Midway along a crawler's rubber track there is a gap between the road wheels, where a stone can press the lower run upward. This part holds the run down there. Take the run's inner face as height zero and the track's middle as the side datum. The part is screwed to a vertical steel web whose outer face lies 36 mm outboard, by two M6 screws 32 mm apart along the track and 23 mm up. The next steel outboard is 75 mm from the middle. The wheels, 70 mm in diameter and running on the track, stand 145 mm apart, and their swing takes up to 1.4 mm more from each side. A stone may push with one wheel's load, 0.9 kN, at 2 km/h, in grit and water. 80 a year.

Rubber will rub on this part without any grease, so it is HDPE, milled from plate: it slides well, takes no water, and needs no mould for 80 pieces.

The wheels leave about 72 mm, and I use 66. The block is 42 mm high, which puts its underside 2 mm above the track, so it touches only when the run lifts. Corners of 14 mm radius lead the rubber in from either direction. That leaves 38 mm of flat underside, 24 mm wide beside the bevel, and 0.9 kN presses it with 1 MPa.

HDPE creeps under a screw head. The holes are therefore 8.1 mm, for steel sleeves 9 mm long that take the preload. The 11 mm counterbores are 19 mm deep and sink the heads well below the 28 mm thick block's outer face, whose edges are bevelled by 4 mm.

The model, in FreeCAD:

```python
"""Lower slide.

The origin is the middle of its back, which lies on the web: 36 outboard of the track's middle and 23 above the run's inner face.
x runs along the track, y is upright, z points outboard. Lengths in mm.
"""

import FreeCAD as App
import Part
from FreeCAD import Vector

SLIDE_SCREWS = 32
SLIDE_SEAT = 9
SLIDE_HOLE = 8.1
LOWER_SLIDE = (66, 42, 28)


def slide_block(length, wide, thick, corner):
    slide = Part.makeBox(length, wide, thick, Vector(-length / 2, -wide / 2, 0))
    uprights = [e for e in slide.Edges if abs(e.CenterOfMass.z - thick / 2) < 0.01]
    slide = slide.makeFillet(corner, uprights)
    rim = [e for e in slide.Edges if e.CenterOfMass.z > thick - 0.01]
    slide = slide.makeChamfer(4, rim)
    for x in (-SLIDE_SCREWS / 2, SLIDE_SCREWS / 2):
        slide = slide.cut(Part.makeCylinder(SLIDE_HOLE / 2, thick + 2, Vector(x, 0, -1)))
        slide = slide.cut(Part.makeCylinder(11 / 2, thick - SLIDE_SEAT + 1, Vector(x, 0, SLIDE_SEAT)))
    return slide


result = slide_block(*LOWER_SLIDE, 14)
Part.show(result)
```
